Tread for the front wheels of a small stunt car. It should grip dry floors and help the wheel to paddle in water.

- The wheel is hard plastic, 80 mm in diameter. In its middle runs a ridge, 84.4 mm in diameter and 7 mm wide.
- Raised blocks on the tyre begin 6.8 mm to each side of the middle.
- Fitted, the tread should measure 92 to 94 mm over all, to keep pace with the larger rear wheels, which are geared to it.
- It passes up to 0.35 N m in both directions, and must not creep sideways when the car spins on the spot.
- Sand, fresh water, hard landings of 88 N.
- Each car has two: 200,000 a year.

The tread has to be soft for grip, and elastic enough to go over the ridge and hold itself. TPE does both, and moulds faster than vulcanised rubber.

The bore is 78.3 mm, so the band sits on the 80 mm wheel with 2.1% of stretch. A groove inside, 7.04 mm wide, takes the ridge. A lip of 2.3 mm on each side of it keeps the band from walking off when the wheel scrubs sideways. The same softness lets the groove strip off the mould's core.

The band is 11.6 mm wide, which leaves 1 mm to the blocks. Outside are 96 ribs across the tread, 1.8 mm high at 3 mm pitch. They are thicker at the root, so they don't fold over easily, and they push water as small paddles. Moulded at 91.2 mm over the ribs, the band grows to about 93 mm on the wheel.

CAD program (CadQuery, mm):

```python
"""Front band."""

import math
import cadquery as cq

FRONT = dict(d=91.2, crown=40, ribs=96)
BAND_W, RIB_H, BAND_STRETCH = 11.6, 1.8, 0.021
RIDGE_H, RIDGE_W = 2.2, 7  # the weld flange that the band caps

wheel = FRONT

r, tip, count = wheel["crown"], wheel["d"] / 2, wheel["ribs"]
at = lambda radius, k: (radius * math.cos(2 * math.pi * k / count), radius * math.sin(2 * math.pi * k / count))
ribs = [at(radius, k + f) for k in range(count) for radius, f in ((tip - RIB_H, -0.3), (tip, -0.17), (tip, 0.17), (tip - RIB_H, 0.3))]
bore, groove, lip = r * (1 - BAND_STRETCH), (r + RIDGE_H) * (1 - BAND_STRETCH), RIDGE_W / 2 + 0.02  # as moulded, before it is stretched on the wheel
ring = (
    cq.Workplane("XY")
    .polyline(ribs)
    .close()
    .extrude(BAND_W / 2, both=True)
    .cut(cq.Workplane("XY").circle(bore).extrude(7, both=True))
    .cut(cq.Workplane("XY").circle(groove).extrude(lip, both=True))
)

result = ring
```
